- Carries the upper three of six batteries in a drawer, and ties the drawer's two side walls together.
- Datum: middle of the case's lower front edge; x right, y back, z up.
- Side walls: inner faces at x -40.7 and 32.3. Flush M3 screws come through both at z 107.1, y 118.7, 269.7 and 420.7.
- Upper batteries: 2.6 kg each, standing at z 114.6 from y 43.2 to 496.2.
- Lower batteries: tops at z 100.9. Their terminals rise to z 105.9 within x ±26. Foam and an insulating film, 12.5 mm together, lie between these tops and the shelf.
- It has to go in from the right after the lower batteries, before the right wall is on.
- Dry, indoors, hidden. One per unit, 2,000 a year.

The foam ends at z 113.4 and the upper batteries stand at 114.6, which leaves 1.2 mm for the sheet. Is that enough? Three batteries weigh 76 N. Across the 73 mm span the moment is 76 x 73 / 8 = 694 N mm, on a strip 453 mm wide: about 6 MPa. It is.

The sheet is a channel, open downwards, with a 13 mm flange against each side wall. That depth has room for a pressed-in M3 nut clear of the bend, and it ends 0.7 mm above the lower batteries. The six nuts stand inward, outside the reach of the terminals. Screwed on both sides, the channel holds the walls at their distance.

It is as long as the row of batteries, 453 mm. Galvanised steel needs no paint here. The blank is a rectangle with six round holes, cut on the laser and bent twice.

The model, in CadQuery:

```python
"""Battery shelf. It carries the upper three batteries, and ties the drawer's right wall (LID) to its left wall (TRAY)."""

import cadquery as cq

WIDTH = 88
T = 1.2  # sheet of the case; every inside bend radius is one thickness
SIDE = WIDTH / 2
INNER = SIDE - T
RUNNER_H = 4.5
BULKHEAD_Y = 31.2
CLINCH_HOLE = {3: 4.2, 4: 5.4}
BLOCK_L = 151
BLOCK_H = 94
PAD_T = 12
SHIELD_T = 0.5
TRAY_X, LID_X, TRAY_Z0 = 0.9 - INNER, 33.5, T + RUNNER_H
ROW_PITCH = T + BLOCK_H + PAD_T + SHIELD_T
DECK_Z, DECK_FLANGE = TRAY_Z0 + T + ROW_PITCH, 13
BLOCK_FRONT = BULKHEAD_Y + PAD_T
BLOCK_REAR = BLOCK_FRONT + 3 * BLOCK_L
BLOCK_Y = [BLOCK_FRONT + (i + 0.5) * BLOCK_L for i in range(3)]


def rounded(x0, x1, z0, z1, r):
    """A block as long as the shelf, with its two long top edges rounded."""
    return (
        cq.Workplane("XY", origin=(x0, BLOCK_FRONT, z0))
        .box(x1 - x0, BLOCK_REAR - BLOCK_FRONT, z1 - z0, centered=False)
        .edges("|Y and >Z")
        .fillet(r)
    )


x0, x1, low = TRAY_X + T, LID_X - T, DECK_Z - DECK_FLANGE

# Clinch nut holes, in line through both flanges
nut_holes = (
    cq.Workplane("YZ", origin=(x0, 0, 0))
    .pushPoints([(y, DECK_Z - 7.5) for y in BLOCK_Y])
    .circle(CLINCH_HOLE[3] / 2)
    .extrude(x1 - x0)
)

shelf = (
    rounded(x0, x1, low, DECK_Z, 2 * T)
    .cut(rounded(x0 + T, x1 - T, low, DECK_Z - T, T))
    .cut(nut_holes)
)

result = shelf
```
